House wires of up to 2.5 mm² come out of the ceiling and join a mains track here; 100,000 a year. Datums are the track's end (x outwards), centre plane and underside. The track is 34 x 20 mm with a 14 mm slot, inner ribs up to 12.2 mm and its back from 18.8 mm. Two live contacts, 0.8 mm thick, have their upper faces at 7.1 mm, 10.4 mm off centre. Their screws are at x = 9 (2.9 mm tapping) and 24 mm (M3 insert, 4 mm across). They reach 29.5 mm into the track, beyond a finger's touch. An earth strip, 9.5 x 2 mm, lies at 14 to 16 mm height with screws at x = 8, 22 and 43 mm. Copper bars 12.4 to 13.2 mm off centre must stay 4 mm inside the track. They lie in plastic liners, open towards the centre from 4.9 to 7.9 mm height, which this piece stops at the track's end. A cover, 85 x 34 mm, closes the underside up to 12.5 mm; it hooks on at x = 75 mm, 8 mm off centre.

Live terminals rest on this piece, so it is moulded in flame-retardant glass-filled PBT, which stays stiff when a terminal runs warm.

A deck from 12.5 to 14 mm height carries everything: the earth strip above, the live contacts below. It runs on into the track as a nose, with a hollow spine that fills the slot for 32 mm. That ends about 2.4 mm beyond the contacts' tips and keeps a finger away.

Each contact lies in a bay 7.2 mm wide between 1.2 mm walls. They keep the wire under its screw and stray strands from earth. The screw posts rise to 18 mm and are closed on top, so no live screw is open to the ceiling side.

Two pegs reach 4 mm into the track and stop the copper. They are only 1.6 mm wide, because the contacts pass just inside them. Windows above them save a slide. A 14 mm hole admits the wires, and a boss at x = 73 mm takes a ceiling screw.

CAD program (CadQuery, mm):

```python
"""Feed base."""

import math

import cadquery as cq

WALL, DRAFT = 1.6, 0.5  # mouldings
RAIL_W = 34
RAIL_H = 20
RAIL_WALL = 1.2
SLOT, LIP = 14, 1.6
BAND, LEAN = 12.5, 4  # above BAND the sides lean in by LEAN degrees
RIB = (11.2, 12.2)
CEILING_D = 4.5
STUD_H = 4
BUS_BACK = 4  # stops keep the copper this far from the rail's ends, inside its liner, for creepage
BUS_T = 0.8
BUS_Y, BUS_Z = 12.4, (LIP + RIB[0]) / 2
BUS_PLAY = 0.25
FEED_L, FEED_FILL, FEED_R, SPINE_W = 85, 32, 3, SLOT - 0.5
NOSE_W, NOSE_LEAD, NOSE_TOP = 30.4, 1.5, RAIL_H - RAIL_WALL - 0.3
COVER_X = 22
COVER_T = 1.4  # its floor clears a terminal screw on 2.5 mm2 wire
HOOKS, HOOK_L, HOOK_T, HOOK_TOE = [(75, -8), (75, 8)], 3.5, 1.5, 2  # the cover's free end hooks over the base's deck
STRIP_X = 8
EARTH_X = 43
STRIP_W = 9.5
STRIP_T = 2
DECK = RAIL_H - STUD_H - STRIP_T
M3_FREE = 3.4
BAY_L, BAY_W, BAY_WALL, BAY_Z = 37, 7.2, 1.2, COVER_T + 0.4  # a walled bay for each contact and its terminal
BAY_Y = (SPINE_W + 0.1 + BAY_W) / 2
FIX_X, TERMINAL_X, POST_TOP = 9, 24, 18  # the contact's own screw; M3 terminal for 1 to 2.5 mm2 wire; their posts' closed ends
CONTACT_TOP = BUS_Z + 0.7
BUS_STOP_Y, CAP_STOP_W, FEED_STOP_W = BUS_Y + BUS_T - BUS_PLAY, 3, 1.6  # the copper's stops: outer face, the width their windows allow for, and their own width
INLET_X, INLET_D, FEED_SCREW = 59, 14, (73, 0)  # for the house wires and a ceiling screw
TAP_PILOT = 2.3


def level(z):
    return cq.Workplane("XY", origin=(0, 0, z))


def cones(z, points, r1, r2, height):
    """Upright cones that stand on level z."""
    cone = cq.Solid.makeCone(r1, r2, height)
    return level(z).pushPoints(points).eachpoint(lambda loc: cone.moved(loc), True)


def nose(fill, back):
    """Enters the rail: a deck between its ribs and its back, and a hollow spine that fills its slot."""
    reach = fill + NOSE_LEAD
    deck = (
        level(BAND)
        .pushPoints([((1 - reach) / 2, 0)])
        .rect(reach + 1, NOSE_W)
        .extrude(DECK - BAND)
        .edges("|Z and <X")
        .chamfer(NOSE_LEAD)
    )
    ribs = (  # guide ribs under the rail's back
        level(DECK)
        .pushPoints([(1 - (reach - 2) / 2, side * (NOSE_W / 2 - 1.2)) for side in (1, -1)])
        .rect(reach - 2, 1.3)
        .extrude(NOSE_TOP - DECK, taper=1)
    )
    spine = (
        level(BAND)
        .pushPoints([((back - fill) / 2, 0)])
        .rect(fill + back, SPINE_W + 0.1)
        .extrude(-BAND, taper=DRAFT)
    )
    hollow = (
        cq.Sketch()
        .push([(-fill / 2, 0)])
        .rect(fill - 2 * WALL, SPINE_W - 2 * WALL)
        .reset()
        .vertices()
        .fillet(1)
        .reset()
    )
    return (
        deck.union(ribs)
        .union(spine)
        .cut(level(DECK).placeSketch(hollow).extrude(WALL - DECK, taper=DRAFT))
    )


def bus_stops(width):
    """Two pegs with a lead-in, which enter the liners' ends and hold the copper back."""
    root = WALL - 0.1
    return (
        level(CONTACT_TOP)
        .pushPoints([((root - BUS_BACK) / 2, side * (BUS_STOP_Y - width / 2)) for side in (-1, 1)])
        .rect(BUS_BACK + root, width)
        .extrude(-WALL)
        .edges("|Z and <X")
        .chamfer(0.4)
    )


def stop_windows():
    """The room over the copper's stops, up through the nose's deck."""
    length, width = BUS_BACK + 0.8, CAP_STOP_W + 0.6
    centres = [(0.4 - length / 2, side * (BUS_STOP_Y - CAP_STOP_W / 2)) for side in (-1, 1)]
    spread = 2 * (RAIL_H - BAND) * math.tan(math.radians(DRAFT))  # the windows widen upwards
    lower = level(BAND).pushPoints(centres).rect(length, width).extrude(CONTACT_TOP - BAND, taper=3)
    upper = (
        level(RAIL_H)
        .pushPoints(centres)
        .rect(length + spread, width + spread)
        .extrude(BAND - RAIL_H, taper=DRAFT)
    )
    return lower.union(upper)


def feed_outline(inset=0):
    return (
        cq.Sketch()
        .push([(FEED_L / 2, 0)])
        .rect(FEED_L - 2 * inset, RAIL_W - 2 * inset)
        .reset()
        .vertices(">X")
        .fillet(max(FEED_R - inset, 0.5))
        .reset()
    )


def bays(x):
    return [(x, side * BAY_Y) for side in (1, -1)]


base = level(BAND).placeSketch(feed_outline()).extrude(RAIL_H - BAND, taper=LEAN)
# open to the ceiling
base = base.cut(level(RAIL_H).placeSketch(feed_outline(1.8)).extrude(DECK - RAIL_H, taper=1))
# way out for the earth strip
base = base.cut(level(RAIL_H).rect(8, STRIP_W + 0.6).extrude(DECK - RAIL_H, taper=1))
base = base.union(nose(FEED_FILL, 0))

# register for the cover
register = (
    level(BAND)
    .placeSketch(feed_outline(WALL + 0.2))
    .extrude(-1.5)
    .cut(level(BAND).placeSketch(feed_outline(WALL + 0.2 + BAY_WALL)).extrude(-1.5))
    .cut(level(BAND).rect(2 * COVER_X, RAIL_W).extrude(-1.5))
)
base = base.union(register)

# the bays' walls keep the wire under its washer, and stray strands from earth
for side, start in (-1, -1), (1, 0):
    base = base.union(
        level(BAND)
        .pushPoints([((BAY_L + start) / 2, y * (BAY_Y + side * (BAY_W + BAY_WALL) / 2)) for y in (1, -1)])
        .rect(BAY_L - start, BAY_WALL)
        .extrude(BAY_Z - BAND, taper=DRAFT)
    )

# stop for the liners, and the contacts' posts
base = (
    base.union(
        level(BAND)
        .pushPoints([(WALL / 2, 0)])
        .rect(WALL, NOSE_W - BAY_WALL)
        .extrude(CONTACT_TOP - BAND, taper=DRAFT)
    )
    .union(level(BAND).rect(WALL, SPINE_W - 2).extrude(CONTACT_TOP - BAND, taper=DRAFT))
    .union(
        level(BAND)
        .pushPoints(bays(FIX_X) + bays(TERMINAL_X))
        .circle(BAY_W / 2 + 0.4)
        .extrude(CONTACT_TOP - BAND, taper=DRAFT)
    )
)
base = base.cut(stop_windows()).union(bus_stops(FEED_STOP_W))

# ties the stops to the bays' walls
base = base.union(
    level(CONTACT_TOP)
    .pushPoints([(WALL / 2, side * (BUS_STOP_Y + 0.8)) for side in (-1, 1)])
    .rect(WALL - 0.2, 2)
    .extrude(-WALL)
)

for x, r in (FIX_X, TAP_PILOT / 2), (TERMINAL_X, 2):  # for a tapping screw and a heat-set insert
    base = base.union(cones(DECK, bays(x), r + 1.3, r + 1.2, POST_TOP - DECK))
    base = base.cut(cones(CONTACT_TOP, bays(x), r, r - 0.1, POST_TOP - 1.4 - CONTACT_TOP))

# walls of the earth terminal
base = base.union(
    level(BAND)
    .pushPoints([(EARTH_X, side * (BAY_W + BAY_WALL) / 2) for side in (1, -1)])
    .rect(BAY_W + 1, BAY_WALL)
    .extrude(-3)
)

base = base.union(
    cones(DECK, [FEED_SCREW], CEILING_D / 2 + WALL, CEILING_D / 2 + WALL - 0.1, RAIL_H - DECK)
)
base = base.cut(cones(BAND, [FEED_SCREW], CEILING_D / 2, CEILING_D / 2 + 0.1, RAIL_H - BAND))

# screw holes, inlet, the earth wire's way to its terminal, and windows for the cover's hooks
inlet_l = INLET_X - EARTH_X + 4
hook_l = HOOK_L + HOOK_TOE + 0.6
base = (
    base.cut(
        level(DECK).pushPoints([(STRIP_X, 0), (COVER_X, 0)]).circle(M3_FREE / 2).extrude(BAND - DECK)
    )
    .cut(level(DECK).pushPoints([(INLET_X, 0)]).circle(INLET_D / 2).extrude(BAND - DECK))
    .cut(level(DECK).pushPoints([(INLET_X - inlet_l / 2, 0)]).rect(inlet_l, BAY_W).extrude(BAND - DECK))
    .cut(
        level(DECK)
        .pushPoints([(x - 0.2 + hook_l / 2, y) for x, y in HOOKS])
        .rect(hook_l, HOOK_T + 0.6)
        .extrude(BAND - DECK)
    )
)

result = base
```
